This part closes the back of a pasta machine's noodle cutter, from the rear feed slot round to the underside, and leaves the noodles' way out open.

All positions are backward and up from the rearmost roller's axis.

- Roller: 15.8 mm across. The sheet enters 7.4 mm before its axis.
- Tie rod: 6 mm, running the full width at (10.5, -8.6).
- Comb: its rear edge ends at (4.9, -13.2). Noodles fall in front of it.
- Side plates: 150 mm apart and 1.2 mm thick, with a 2.5 mm hole at (-2.0, 9.2) and another at (7.3, -13.2) for this part.
- Plate outline, to stay within: corners at (8.5, 13.4), (19.0, -9.1) and (16.0, -16.1).
- Only hands and flour touch it; it is wiped with damp cloths and seen from behind.
- 100,000 a year are needed.

The cover has to pass outside both the roller and the tie rod, yet stay within the plates. Four flat legs do that. The first starts 4.5 mm before the axis and clears the roller by 1.3 mm. The long back leg slopes down behind the rod, 1.1 mm from it. A short leg turns the corner, and the last runs forward underneath and stops 0.8 mm from the comb, so the way out stays open.

It carries nothing, so I make it from 0.5 mm stainless 430 in a progressive die, with 1 mm inside radii, and polish it. Damp cloths then need no plating to wear through.

There is one tab on the first leg and one on the last at each end. They are 24 mm apart, which fixes the angle well, and they hold both free edges. Chamfered tips help them into the plates' holes.

CAD program (FreeCAD, mm):

```python
"""Tail guard.

X points backward, Y up and Z along the rollers; the rearmost roller's axis is at X 90.0, Y 107.6.
"""

from math import atan2, cos, degrees, radians, sin, sqrt
import FreeCAD as App
import Part
from FreeCAD import Vector


def polar(start, length, angle):
    return start[0] + length * cos(radians(angle)), start[1] + length * sin(radians(angle))


WIDTH = 150
SIDE = WIDTH / 2
TAB_HOLE = 2.5
TAB_FIT = -0.05
TAB_L = 1.5
TAB_LEAD = 0.6
TAIL_GUARD = dict(line=[(85.5, 116.3), (96, 118.5), (106, 97.5), (103.5, 93.8), (95.7, 94.6)], t=0.5, r=1,
                  tabs=[(0, 2.5), (3, 6.3)])


def directions(line):
    """The angle of each leg."""
    return [degrees(atan2(b[1] - a[1], b[0] - a[0])) for a, b in zip(line, line[1:])]


def beside(line, distance):
    """The line's points moved to its left, with mitred corners."""
    ways = directions(line)
    return [polar(p, distance / cos(radians((b - a) / 2)), (a + b) / 2 + 90)
            for p, a, b in zip(line, ways[:1] + ways, ways + ways[-1:])]


def nearest_edge(shape, point):
    return min(shape.Edges, key=lambda edge: edge.CenterOfMass.distanceToPoint(point))


def folded_strip(line, t, r, **_):
    """A folded strip; all its bends turn to the right."""
    outer, inner = beside(line, t / 2), beside(line, -t / 2)
    corners = [Vector(x, y, -SIDE) for x, y in outer + inner[::-1]]
    body = Part.Face(Part.makePolygon(corners + corners[:1])).extrude(Vector(0, 0, WIDTH))
    for points, radius in ((inner, r), (outer, r + t)):
        body = body.makeFillet(radius, [nearest_edge(body, Vector(x, y, 0)) for x, y in points[1:-1]])
    return body


def tab_places(line, tabs, **_):
    """Centre and direction of each end tab."""
    ways = directions(line)
    return [(polar(line[leg], along, ways[leg]), ways[leg]) for leg, along in tabs]


def tab_width(t, hole=TAB_HOLE, fit=TAB_FIT, **_):
    """A tab's diagonal is its hole's diameter plus the fit."""
    return sqrt((hole + fit) ** 2 - t ** 2)


strip = TAIL_GUARD

width, thickness, length = tab_width(**strip), strip["t"], WIDTH + 2 * TAB_L
tab = Part.makeBox(width, thickness, length, Vector(-width / 2, -thickness / 2, -length / 2))
tab = tab.makeChamfer(TAB_LEAD, [e for e in tab.Edges if abs(e.tangentAt(e.FirstParameter).y) > 0.9])

piece = folded_strip(**strip)
for (x, y), way in tab_places(**strip):
    piece = piece.fuse(tab.rotated(Vector(0, 0, 0), Vector(0, 0, 1), way).translated(Vector(x, y, 0)))

result = piece.removeSplitter()
Part.show(result)
```
